- Brings resin and hardener, still apart, from a manifold into a disposable mixing tube, and seals the mixer's shaft.
- Datum: the manifold's underside, z = 0, on the shaft's axis; z up.
- Manifold: a recess 44 mm across and 5 mm deep. In its floor are two 3 mm ports with O-rings at x = ±8.2, and M4 threads at x = ±8, y = ±15.5.
- Shaft: 5 mm, 3,000 rpm, passing right through; its ball bearings begin at z = 7 and must stay free of glue.
- Shaft seals: two bought lip seals, 5 × 10 × 3 mm.
- Mixing tube: its rim, 22.2 mm outside and 18 mm inside, comes up to z = -15. An M24 × 1.5 nut holds it, and an O-ring of 19 × 1.5 mm seals it.
- Pressure: 8 bar in the tube, 25 bar in a fault.
- It must come off for cleaning; 120 a year.

The fluids may meet only in the tube, so each gets its own 2.5 mm passage at x = ±7.5, straight from port to tube. Both open inside the tube's 18 mm rim.

The piece is turned from stainless 303, with flange, seal seat and thread in one holding, so that the seals run true to the shaft. The flange, 43.98 mm across and 5 mm thick, is also the pilot in the recess. Four M4 screws hold it. At 25 bar the tube pulls on its nut with about 950 N, but the same pressure pushes the spigot's tip up. The screws are left with the pressure inside the two port O-rings, 7.2 mm across, and over the shaft's section: 101 mm² in all, so about 250 N, or 63 N a screw.

A 10 mm seat, 6 mm deep, takes both lip seals from below, and a 5.3 mm bore backs them. Glue that passes them would reach the bearings, so a cross hole in the flange leads it out through a 2 mm weep hole underneath, at y = -19.

The M24 thread ends 3 mm below the flange, which leaves room for the screw heads. At the tip, a 19 mm nose, 1.2 mm long, seats the tube's O-ring.

The model, in FreeCAD:

```python
"""Outlet spigot."""

import FreeCAD as App
import Part
from FreeCAD import Vector


def both(offset, middle=0):
    return (middle - offset, middle + offset)


def grid(first, second):
    return [(a, b) for a in first for b in second]


CLEAR = {3: 3.4, 4: 4.5, 5: 5.5, 6: 6.6, 8: 8.5}
ROD_SEAL = (5, 10, 3)
O_RING_DEPTH = 1.2  # for a cord of 1.5
LEAD_IN = 0.4
SLIP = 0.02
ROD_D = 5
SPIGOT_D = 22
SPIGOT_L = 15
NUT_THREAD = 24
OUTLET_X = 7.5
PASSAGE_D = 2.5
FLANGE_D = 44
FLANGE_T = 5
FLANGE_SCREWS = grid(both(8), both(15.5))
WEEP_Y = 19
NOSE_D = 19
EDGE = 0.2


def turned(start, steps):
    """A round body from z = start upward. Steps are (d, up to z), cones (d, d, up to z)."""
    parts, z = [], start
    for step in steps:
        base, height = Vector(0, 0, z), step[-1] - z
        if len(step) == 2:
            parts.append(Part.makeCylinder(step[0] / 2, height, base))
        else:
            parts.append(Part.makeCone(step[0] / 2, step[1] / 2, height, base))
        z = step[-1]
    return parts[0].multiFuse(parts[1:]).removeSplitter()


flange_d = FLANGE_D - SLIP
body = turned(-SPIGOT_L, [
    (NOSE_D - 2 * EDGE, NOSE_D, EDGE - SPIGOT_L),
    (NOSE_D, O_RING_DEPTH - SPIGOT_L),
    (SPIGOT_D, 3 - SPIGOT_L),
    (SPIGOT_D, NUT_THREAD, 4 - SPIGOT_L),
    (NUT_THREAD, -3),
    (SPIGOT_D - 0.5, 0),
    (flange_d, FLANGE_T - EDGE),
    (flange_d, flange_d - 2 * EDGE, FLANGE_T),
])

holes = []
# a close bore backs the seals
holes.append(Part.makeCylinder((ROD_D + 0.3) / 2, FLANGE_T + SPIGOT_L, Vector(0, 0, -SPIGOT_L)))
holes.append(turned(-SPIGOT_L, [
    (ROD_SEAL[1] + 2 * LEAD_IN, ROD_SEAL[1], LEAD_IN - SPIGOT_L),
    (ROD_SEAL[1], 2 * ROD_SEAL[2] - SPIGOT_L),
]))
for x in both(OUTLET_X):
    holes.append(Part.makeCylinder(PASSAGE_D / 2, SPIGOT_L + FLANGE_T, Vector(x, 0, -SPIGOT_L)))
for x, y in FLANGE_SCREWS:
    holes.append(Part.makeCylinder(CLEAR[4] / 2, FLANGE_T, Vector(x, y, 0)))
# what passes both seals drips out here, short of the bearings
holes.append(Part.makeCylinder(PASSAGE_D / 2, FLANGE_D / 2, Vector(0, -FLANGE_D / 2, FLANGE_T / 2), Vector(0, 1, 0)))
holes.append(Part.makeCylinder(1, FLANGE_T / 2, Vector(0, -WEEP_Y, 0)))

for hole in holes:
    body = body.cut(hole)

result = body.removeSplitter()
Part.show(result)
```
